An incubating shaker swirls flasks on a table above a spill tray, with its drive below. Four posts join drive and table through holes in the tray.

- Hold the table's underside 64 mm above the drive plate's top face, which is the datum. The table is 3 mm thick, the plate 5 mm.
- Each post circles at a radius of 10 mm inside a fixed collar of 40 mm bore, which reaches from 6 to 33 mm above the datum. They must never touch.
- A silicone splash ring, 3 mm thick with a 10.5 mm hole, is stretched on to the post. Its underside must stay 34.5 mm above the datum.
- The table is taken off from above for cleaning. This must not loosen the post from the plate.
- Sideways load at the top: (1 kg table + 7.5 kg load) × 27.4 m/s² / 4 = 58 N.
- Spills, detergent and 70% ethanol, at up to 80 °C.
- 6,000 a year.

The post has to carry 58 N sideways, pass through a wet collar and stay put when the table comes off. I turn it from 12 mm stainless 303 bar, which withstands the spills and wiping without a coating.

- **Diameter:** 12 mm leaves (40 − 12)/2 − 10 = 4 mm clear all round the orbit. The highest stress is at the foot's chamfered end, around the threaded hole: 58 × 64 / 119 mm³ = 31 MPa, which is low for this steel.
- **Threads:** M6 below and M4 above, each 12 mm deep. The smaller screw is tightened less, so it lets go first and the post stays on the plate.
- **Groove:** 3.2 mm wide and 0.5 mm deep, starting 34.5 mm up. The splash ring's 10.5 mm hole stays stretched on its 11 mm floor, so the ring can't slide down on to the collar.
- **Ends:** faced to 64 mm, with 0.5 mm chamfers.

The model, in CadQuery:

```python
"""Standoff. M6 below and M4 above, so that the table's screw always lets go first."""

import cadquery as cq

UP = 1
DOWN = -1
PLATE = 3
COLLAR_TOP = 120
SLINGER_THICK = 3
SLINGER_GAP = 1.5
TABLE_TOP = 154
CARRIER_Z = 82
CARRIER = 5
STANDOFF, STANDOFF_HIGH = 12, TABLE_TOP - PLATE - CARRIER_Z - CARRIER
GROOVE, GROOVE_WIDE, GROOVE_Z = STANDOFF - 1, SLINGER_THICK + 0.2, COLLAR_TOP + SLINGER_GAP - CARRIER_Z - CARRIER  # for the slinger


def hole(z, way, d, depth=12):
    """A pointed hole on the z axis, from the end face at z that looks along way."""
    return (
        cq.Workplane("XZ")
        .polyline([(0, z), (d / 2, z), (d / 2, z - way * depth), (0, z - way * (depth + 0.3 * d))])
        .close()
        .revolve(360, (0, 0, 0), (0, 1, 0))
    )


def make_ring(outer, inner, high):
    return cq.Workplane("XY").circle(outer / 2).circle(inner / 2).extrude(high)


TAP_DEEP = 12

standoff = (
    cq.Workplane("XY")
    .circle(STANDOFF / 2)
    .extrude(STANDOFF_HIGH)
    .edges("%CIRCLE")
    .chamfer(0.5)
    .cut(make_ring(STANDOFF, GROOVE, GROOVE_WIDE).translate((0, 0, GROOVE_Z)))
    .cut(hole(0, DOWN, 6, TAP_DEEP))
    .cut(hole(STANDOFF_HIGH, UP, 4, TAP_DEEP))
)

result = standoff
```
